Thirteen power circuits, in cables up to 24 mm thick, end at the rear of a distribution module. A tug on a cable must not reach its terminals, so each circuit has a P-clip on this shelf, which is welded to the module's rear wall.

From the centre of that wall, terminals stand in two rows, 26 above and 26 below, at x = 0, ±50, ±100 and ±150; the lower place at x = 100 is unused. They stick out 25 mm. Each clip is 12 wide and has an M5 screw 19 mm to one side of its cable. A cable may be pulled with 100 N along its length and hangs with 10 N. The module is 440 wide. One shelf a row makes 300 a year, indoors.

Putting the shelf at mid-height lets one sheet serve both rows: upper cables are clipped on top, lower ones underneath. It is 2 mm steel, laser cut, folded and powder coated, 420 wide and 110 deep.

The clips sit 95 mm from the wall. That leaves 64 mm between terminals and clips in which the cores can spread.

The rows share the same x positions, so screws on the same side would meet in one hole. I put the upper screws 19 to the right and the lower ones 19 to the left; the nearest are then 12 apart. The 13 holes are 6.4, for clinch nuts, since 2 mm sheet is thin for an M5 thread.

Flanges 15 deep at both ends stiffen the shelf only near themselves. Between them the wall gives little grip: the terminals' openings, 351 wide, leave only a strip 21 high and 1.5 thick behind the shelf, so the sheet twists between its ends. Taking the sheet alone, 130 N at the clips turns its middle by 130 × 95 × 351 / (8 × 80,000 × 293) = 0.023 rad. Over 95 mm that is a sag of about 2 mm, which does the cables no harm.

The part in CadQuery (millimetres):

```python
"""Cable shelf. The centre of the rear wall's outer face is at x = 0, y = 350, z = 0; y runs to the rear."""

import cadquery as cq

T = 2
M5 = 5
M3 = 3
M6 = 6
CLINCH = {M3: (4.2, 6.3, 1.5), M5: (6.4, 8.7, 2), M6: (8.7, 11, 4)}  # self-clinching nuts: hole, body and its height
MODULE = (6, 350)
WAYS = (63, 16, 16, 40, 40, 6,  # amps: mains, two coolers, two UPS inputs, lamps
        40, 40, 63, 6, 32, 6, 6, 32)  # two UPS outputs, bypass, fans, socket strip, network, controller, socket strip
BYPASS = 8
TERMINALS = 7
TERMINAL_PITCH = 50
CLIP_Y = MODULE[1] + 95
CLIP_X = 19


def channel(width, height, length, t):
    """Makes a channel whose flanges hang down from z = 0."""
    outside = (
        cq.Workplane("XY")
        .box(width, length, height)
        .edges("|Y and >Z")
        .fillet(2 * t)
        .translate((0, 0, -height / 2))
    )
    inside = (
        cq.Workplane("XY")
        .box(width - 2 * t, length, height - t)
        .edges("|Y and >Z")
        .fillet(t)
        .translate((0, 0, -(height + t) / 2))
    )
    return outside.cut(inside)


TERMINAL_X = [((TERMINALS - 1) / 2 - k) * TERMINAL_PITCH for k in range(TERMINALS)]
OUTLETS = {k: (TERMINAL_X[k % TERMINALS], 1 if k < TERMINALS else -1) for k in range(len(WAYS)) if k != BYPASS}  # x and row of each way's terminals

shelf = (
    channel(420, 15, 110, T)
    .translate((0, MODULE[1] + 55, 0))
    .copyWorkplane(cq.Workplane("XY"))
    .pushPoints([(x + row * CLIP_X, CLIP_Y) for x, row in OUTLETS.values()])
    .hole(CLINCH[M5][0], 2 * T)
)

result = shelf
```
